- Job: carries the battery on a small humanoid's chest, and the hinged cover over it.
- Datum: front face of the trunk's front frame, on the shoulder axis; x across, y up, z forward.
- Frames: 85 mm wide outside. M2.5 nuts in both sides at y -25, z -8.5 and -41.9. Shoulders above y -13 and waist below y -42 stay open at the sides.
- Battery: 70 × 35 × 18 mm, with leads from one end that bend on 9 mm radius or more. A loose plug pair of 24 × 8.1 × 15.5 mm belongs under it.
- The plug must pass to the rear at x -19.5, y -34.8.
- Cover: its rim, 86.4 mm wide from y -46 to 11, lands at z 10. It turns on 2 mm pins at y 13.9, z 13, through knuckles 5.6 mm wide at x ±30; the pins have a 2.15 mm knurl. An 8 mm wide latch with a 1 mm barb, undercut 30°, hooks outward at x 0, y -46.2, z 5.5.
- Load: the 1.5 kg robot falls on the cover.
- 800 a year.

Pocket, hinge, catch and side walls in one piece call for a moulding, so this is ABS with 1.6 mm walls. Beside the pocket the rim is solid, 2.7 mm thick and 3.1 mm at the lower corners, so sink marks may show there.

The well spans the full inside width. With the pack 4.5 mm off centre, 11 mm stays free beside one end for the leads to turn down. Shelves and stops leave the pack 1 mm of play, since packs vary. Short ribs hold the plug pair with 0.3 mm at each end, and a 16.4 × 9 mm opening lets the plug through.

The cover's rim lands on a frame round the well, so a fall bypasses the pack. Flanks run back over both frames to four screws. They are drafted 0.55° and spring in by up to 0.6 mm when screwed down.

Each hinge has two lugs, 3 mm wide at the pin. Their 2.05 mm bore passes the pin and lets only the knurl bite. The catch is undercut 30° to match the latch, so a push on the cover from inside tightens it. A band 0.7 mm proud backs it up.

The model, in build123d:

```python
"""Chest tray."""

import functools
import math
from build123d import *

NOSE = 10.5
TAIL = 30.5
LAND = 13
CLEAR_26 = 2.8
WALL = 1.6
DRAFT = 1
SHEET = 1.5
WEB_GAP = 3.2                               # between a servo and a bracket's web, for screw heads
TAIL_WEB = TAIL + WEB_GAP
SHOULDER_SERVO_X = 28
FRAME_FRONT, FRAME_REAR = -NOSE - WEB_GAP, TAIL_WEB
FRAME_X = SHOULDER_SERVO_X + LAND
COWL_SCREW_Z, COWL_SCREW_IN = -25, 7        # a screw in each side of each frame, this far from its web
FEED_X, FEED_Z, FEED_W, FEED_H = 19.5, -34.8, 16.4, 9       # the way from backpack to chest, which an XT60 plug passes
COWL_TOP, COWL_LOW, COWL_CHAMFER, COWL_WING_TOP = 12.5, -47.5, 14, -13
COWL_X = FRAME_X + SHEET + 0.1 + WALL
TRAY_DEPTH, COWL_STEP, COWL_SIDE_STEP = 10, 1.5, 1      # the seam, and how far the cowl stands inside the tray's outline
FLANK_L, FLANK_DRAFT = FRAME_REAR - FRAME_FRONT + SHEET, 0.55
FLANK_PANEL, FLANK_STRIPS = 0.4, ((-17.4, -14.6), (-21, -18.2), (-29, -21.8))       # a raised panel with two grooves
COWL_SCREW_DEPTHS = (SHEET + COWL_SCREW_IN, FLANK_L - COWL_SCREW_IN)
BAR_X, BAR_TOP = 7, 14.8                    # the two raised bars beside the neck, which end in the hinges
HINGE_X = 30
HINGE_Y = 13.9
HINGE_Z = 13
KNUCKLE_R = 2.6
HINGE_LUG_W = 3
PIN_L = 12
PIN_BORE = 2.05
LATCH_W = 8
LATCH_CATCH_Z = 5.5
LATCH_UNDERCUT = 30
LATCH_PLAY = 0.3
CATCH_W, CATCH_H = 16, 0.7                  # the band under the tray that carries the catch
BATTERY_SIZE = (70, 35, 18)
BATTERY_AT = (-4.5, -11)
BATTERY_PLAY = 1
BATTERY_PLUG = (24, 8.1, 15.5)
BATTERY_PLUG_AT = (2.5, -36)
CRADLE_PLAY, RIB = 0.3, 1.2                 # it lies loose between ribs, and only the shut door keeps it there
SHELF_XS, SHELF_W = (-34, 2.5, 24), 8       # under the battery
X = Vector(1, 0, 0)
Z = Vector(0, 0, 1)


def feed_way(x, grow=0.0):
    """The opening for the battery lead."""
    return pad(x - FEED_W / 2 - grow, x + FEED_W / 2 + grow, FEED_Z - FEED_H / 2 - grow, FEED_Z + FEED_H / 2 + grow, 1.5 + grow)


def pad(x0, x1, y0, y1, radius=0):
    """A rectangle between these edges."""
    with BuildSketch() as sketch:
        with Locations(((x0 + x1) / 2, (y0 + y1) / 2)):
            if radius:
                RectangleRounded(x1 - x0, y1 - y0, radius)
            else:
                Rectangle(x1 - x0, y1 - y0)
    return sketch.sketch


def symmetric(corners):
    """An outline about the y axis, from the corners (x, y, radius) of its right half, going up."""
    corners = [*corners, *[(-x, y, r) for x, y, r in reversed(corners)]]
    with BuildSketch() as sketch:
        Polygon(*[c[:2] for c in corners], align=None)
        for x, y, radius in corners:
            fillet(sketch.vertices().sort_by_distance((x, y, 0))[0], radius)
    return sketch.sketch


def rod(d, start, way, length):
    """A cylinder from a point along a direction: a hole that lies across the piece."""
    return Solid.make_cylinder(d / 2, length, Plane(start, z_dir=way))


def cowl_outline(side, top, low):
    """The tray seen from the front, with its edges drawn in by these amounts."""
    x, y = COWL_X - side, COWL_LOW + low
    return symmetric([(x - COWL_CHAMFER + side / 2, y, 8), (x, y + COWL_CHAMFER - side / 2, 7), (x, COWL_TOP - top, 6.5 - side / 4)])


@functools.cache
def tray_body(inset=0.0):
    """From the seam back over the front frame (z = 0), and on as the flanks to the rear frame."""
    with BuildPart() as body:
        face = Plane.XY.offset(TRAY_DEPTH - inset) * cowl_outline(inset, inset, inset)
        extrude(face, TRAY_DEPTH - inset + FLANK_L, dir=-Z, taper=-FLANK_DRAFT)
    return body.part


def tray_cutouts():
    """What the flanks leave open: the shoulders above, the waist below."""
    with BuildPart() as cut:
        with BuildSketch(Plane.YZ):
            Polygon((COWL_WING_TOP, 0), (COWL_WING_TOP - 1, -60), (40, -60), (40, 0), align=None)
            Polygon((-80, 0), (-80, -60), (COWL_LOW + 11, -60), (COWL_LOW + 6, 0), align=None)
        extrude(amount=60, both=True)
    return cut.part


POCKET_END, POCKET_STOP = (BATTERY_AT[0] + s * (BATTERY_SIZE[0] / 2 + BATTERY_PLAY) for s in (-1, 1))
POCKET_LOW, POCKET_TOP = (BATTERY_AT[1] + s * (BATTERY_SIZE[1] / 2 + BATTERY_PLAY) for s in (-1, 1))
BAY_LOW = BATTERY_PLUG_AT[1] - BATTERY_PLUG[1] / 2 - CRADLE_PLAY
WELL_X = COWL_X - COWL_SIDE_STEP - WALL - 0.1
LATCH_Y = COWL_LOW + COWL_STEP
CATCH_Y = LATCH_Y - 0.2


def tray_well():
    """The battery's pocket, as wide as the cowl's inside: the leads turn down beside the pack's end, into the bay under it."""
    with BuildPart() as well:
        corner = COWL_CHAMFER - 5.5
        outline = symmetric([(WELL_X - corner, BAY_LOW, 6), (WELL_X, BAY_LOW + corner, 6), (WELL_X, POCKET_TOP, 1.5)])
        extrude(Plane.XY.offset(WALL) * outline, TRAY_DEPTH - WALL, taper=-FLANK_DRAFT)
    return well.part


def tray_hollows():
    """They core the tray's rim from behind, over and under the well."""
    with BuildPart() as hollows:
        with BuildSketch(Plane.XY.offset(TRAY_DEPTH - WALL)):
            add(pad(2.2 - WELL_X, WELL_X - 2.2, POCKET_TOP + WALL, COWL_TOP))
            add(pad(9.5 - WELL_X, WELL_X - 9.5, COWL_LOW, BAY_LOW - WALL))
        extrude(amount=TRAY_DEPTH - WALL, dir=-Z, taper=-FLANK_DRAFT)
        extrude(pad(-2 * COWL_X, 2 * COWL_X, 2 * COWL_LOW, 2 * COWL_TOP), -FLANK_L)
        add(tray_body(WALL), mode=Mode.INTERSECT)
    return hollows.part


def well_ribs():
    """Shelves under the pack, a stop at each of its ends, and one at each end of the XT60 pair."""
    with BuildSketch() as ribs:
        with Locations(*[(x, POCKET_LOW - WALL / 2) for x in SHELF_XS]):
            RectangleRounded(SHELF_W, WALL, 0.5)
        with Locations((POCKET_STOP + WALL / 2, BATTERY_AT[1] - 4)):
            RectangleRounded(WALL, 2 * SHELF_W, 0.5)
        with Locations((POCKET_END - 1, BATTERY_AT[1])), GridLocations(0, BATTERY_SIZE[1] / 2, 1, 2):
            Rectangle(2, RIB)
        with Locations((BATTERY_PLUG_AT[0], BAY_LOW + 0.7)), GridLocations(BATTERY_PLUG[0] + 2 * CRADLE_PLAY + RIB, 0, 2, 1):
            Rectangle(RIB, 3)
    return ribs.sketch


def tray_bars(inset=0.0):
    """The two hollow bars on the tray's top."""
    with BuildPart() as bars:
        for s in (-1, 1):
            x0, x1 = sorted((s * (BAR_X + inset), s * (HINGE_X - PIN_L / 2 + 1 - inset)))
            outline = pad(x0, x1, COWL_TOP - 1 - inset, BAR_TOP - inset, 1.2 - inset / 2)
            extrude(Plane.XY.offset(TRAY_DEPTH - inset) * outline, TRAY_DEPTH - inset, dir=-Z, taper=-FLANK_DRAFT)
    return bars.part


def hinge_lugs():
    """A pair of lugs at each hinge, round the cowl's knuckle."""
    with BuildPart() as lugs:
        for x in (s * HINGE_X + t * (PIN_L - HINGE_LUG_W) / 2 for s in (-1, 1) for t in (-1, 1)):
            with BuildSketch():
                with Locations((x, HINGE_Y)):
                    Rectangle(HINGE_LUG_W + 0.25, 2 * KNUCKLE_R + 0.25)
            extrude(amount=HINGE_Z + KNUCKLE_R, taper=FLANK_DRAFT)
        with BuildSketch(Plane.YZ):
            add(pad(HINGE_Y - 5, HINGE_Y + 5, 0, HINGE_Z))
            with Locations((HINGE_Y, HINGE_Z)):
                Circle(KNUCKLE_R)
        extrude(amount=COWL_X, both=True, mode=Mode.INTERSECT)
    return lugs.part


def hinge_holes(d):
    return [rod(d, (s * (HINGE_X - PIN_L / 2 - 0.5), HINGE_Y, HINGE_Z), s * X, COWL_X) for s in (-1, 1)]


def on_barb(out, play=0.0):
    """A point (y, z) of the barb's undercut face, so far out from the catch's edge; with play, of the catch's face."""
    return CATCH_Y - out, LATCH_CATCH_Z + play + out * math.tan(math.radians(LATCH_UNDERCUT))


def latch_slot():
    """The latch's way in from the front. Its outer side leans as the barb swings about the hinge, and leads it in."""
    with BuildPart() as slot:
        half, edge, inner = LATCH_W / 2 + 0.5, on_barb(0, LATCH_PLAY), LATCH_Y + WALL + 1.8
        with BuildSketch(Plane.YZ):
            Polygon(edge, (inner - 0.2, edge[1]), (inner, TRAY_DEPTH), (CATCH_Y - 0.5, TRAY_DEPTH), align=None)
        extrude(amount=LATCH_W, both=True)
        extrude(pad(-half, half, 2 * COWL_LOW, 0), TRAY_DEPTH, taper=-DRAFT, mode=Mode.INTERSECT)
    return slot.part


def latch_notch():
    """The room for the barb behind the catch, whose face is undercut like the barb's."""
    with BuildPart() as notch:
        half, edge, outer = LATCH_W / 2 + 1.5, on_barb(0, LATCH_PLAY), on_barb(3, LATCH_PLAY)
        with BuildSketch(Plane.YZ):
            Polygon((outer[0], -1), (LATCH_Y + 1, -1), (LATCH_Y + 1, edge[1]), edge, outer, align=None)
        extrude(amount=LATCH_W, both=True)
        extrude(Plane.XY.offset(-1) * pad(-half, half, 2 * COWL_LOW, 0), TRAY_DEPTH, taper=DRAFT, mode=Mode.INTERSECT)
    return notch.part


def tray_holes():
    return [rod(CLEAR_26, (s * (FRAME_X + 0.5), COWL_SCREW_Z, -depth), s * X, 6) for s in (-1, 1) for depth in COWL_SCREW_DEPTHS]


with BuildPart() as tray:
    add(tray_body())
    with BuildSketch(Plane.XY.offset(-2)):
        for low, top in FLANK_STRIPS:
            add(pad(-2 * COWL_X, 2 * COWL_X, low, top))
    add(extrude(amount=2 - FLANK_L, mode=Mode.PRIVATE) & tray_body(-FLANK_PANEL))
    add([tray_bars(), hinge_lugs()])
    extrude(Plane.XY.offset(TRAY_DEPTH) * pad(-CATCH_W / 2, CATCH_W / 2, COWL_LOW - CATCH_H, COWL_LOW + 1, 0.6), TRAY_DEPTH, dir=-Z, taper=-FLANK_DRAFT)
    add([tray_hollows(), tray_bars(WALL), tray_cutouts(), tray_well()], mode=Mode.SUBTRACT)
    chamfer(max(tray.faces().filter_by(Axis.Z).filter_by_position(Axis.Z, TRAY_DEPTH - 0.1, TRAY_DEPTH + 0.1), key=lambda f: f.area).inner_wires().edges(), 0.4)
    extrude(Plane.XY.offset(WALL) * well_ribs(), TRAY_DEPTH - WALL - 0.6, taper=FLANK_DRAFT)
    extrude(feed_way(-FEED_X), WALL, mode=Mode.SUBTRACT)
    add([latch_slot(), latch_notch(), *hinge_holes(PIN_BORE), *tray_holes()], mode=Mode.SUBTRACT)

result = tray.part
```
